Two of these, one at each edge, centre a 400 mm busway housing under a plug-in unit and support its clamp hooks. We build 500 units, so 1000 pieces a year.

Datum: x outward from the housing's edge, y from mid-length, z from the unit's steel saddle toward the busway. The part welds flat to the saddle.
- Housing: face at z 12 when home, 0.5 mm play a side. It may arrive 7 mm off centre, and must be guided before the stab shrouds, which end at z 59, reach it.
- Hooks at y ±225, 40 wide, slide in x between z 24.5 and 34.5.
- Hook bolts, M10, at x 24, in bosses 20 mm across and 16 long that weld to this part. A clamped bolt's tip stands at z 4.5 and may advance to z 0.
- Each hook's heel needs a ledge at x 54, z 24.5. A bolt at 12 Nm pulls 6 kN; the heel takes half, 3 kN.
- Seat rails limit the length to 537.

One bent section can do both jobs: guide the housing and hold up the hook heels. I cut it from 4 mm S235, 534 mm long, and give it three bends.

The long leg stands 0.5 mm off the housing. It runs straight to z 60, then flares by 25° for 16 mm. The tip reaches z 75, so it leads the shrouds by 16 mm, and it stands 7.4 mm outside the housing's edge, enough to catch a unit 7 mm off centre.

The hooks slide through notches 42 mm wide, 1 mm clear a side. Between the notches 408 mm of leg is left for guiding; outside them a short stub guides the hook's other edge.

The short leg ends at z 24.5, under the heels. Each bears on 4 x 40 mm, so 3000 / 160 = 19 MPa.

Behind each boss is an 11 mm hole. Without it the bolt's tip would strike the web after 0.5 mm of further draw.

The model, in CadQuery:

```python
"""Locating flange. Its long leg centres the duct before the shrouds enter the outlet, and guides the hooks in notches; its short leg bears the heels of the hooks.
A hole behind each boss clears the tap and the tip of the hook's bolt.
Origin, x and y are the brief's, but z points the other way: the saddle is at 0, and depths toward the busway are negative."""

from math import cos, radians, sin, tan
import cadquery as cq

DUCT_LIP = 12.5
RAIL_T = 12
SEAT_PLAY, SEAT_DEEP, SEAT_FLARE, FLARE_L = 0.5, 60, 25, 16  # the locating flanges are welded, and the stabs set, on one gauge
HOOK_YS = (-225, 225)
HOOK_W = 40
HOOK_T = 10
HOOK_BOLT = 24
HOOK_HEEL = 54
BRACE_L = 534
FRAME_T = 4


def polar(r, angle):
    return r * cos(radians(angle)), r * sin(radians(angle))


FLARE = polar(FLARE_L, SEAT_FLARE - 90)

x, lip = SEAT_PLAY + FRAME_T / 2, -RAIL_T - DUCT_LIP
half = FRAME_T / 2
miter = half * tan(radians(SEAT_FLARE / 2))
tip = (x + FLARE[0], FLARE[1] - SEAT_DEEP)
side = polar(half, SEAT_FLARE)

# The strip's section, with the corners of its bends
outside = [(HOOK_HEEL + half, 0), (x - half, 0), (x - half, -SEAT_DEEP - miter)]
inside = [(x + half, -SEAT_DEEP + miter), (x + half, -FRAME_T), (HOOK_HEEL - half, -FRAME_T)]
flange = (
    cq.Workplane("XZ")
    .polyline([
        (HOOK_HEEL + half, lip),
        *outside,
        (tip[0] - side[0], tip[1] - side[1]),
        (tip[0] + side[0], tip[1] + side[1]),
        *inside,
        (HOOK_HEEL - half, lip),
    ])
    .close()
    .extrude(BRACE_L / 2, both=True)
)
for corners, radius in ((inside, FRAME_T), (outside, 2 * FRAME_T)):
    for corner_x, corner_z in corners:
        flange = flange.edges(cq.selectors.NearestToPointSelector((corner_x, 0, corner_z))).fillet(radius)

# Notches for the hooks
inner, outer, low = HOOK_YS[1] - HOOK_W / 2 - 1, HOOK_YS[1] + HOOK_W / 2 + 1, -2 * SEAT_DEEP
notch = (
    cq.Workplane("YZ")
    .polyline([
        (inner, low),
        (inner, lip + 2),
        (outer, lip + 2),
        (outer, lip - HOOK_T),
        (BRACE_L, lip - HOOK_T),
        (BRACE_L, low),
    ])
    .close()
    .extrude(HOOK_BOLT)
    .edges("|X and >Z")
    .fillet(1)
)
flange = flange.cut(notch).cut(notch.mirror("XZ"))

# Holes behind the bosses
holes = cq.Workplane("XY").pushPoints([(HOOK_BOLT, y) for y in HOOK_YS]).circle(11 / 2).extrude(-FRAME_T)

result = flange.cut(holes)
```
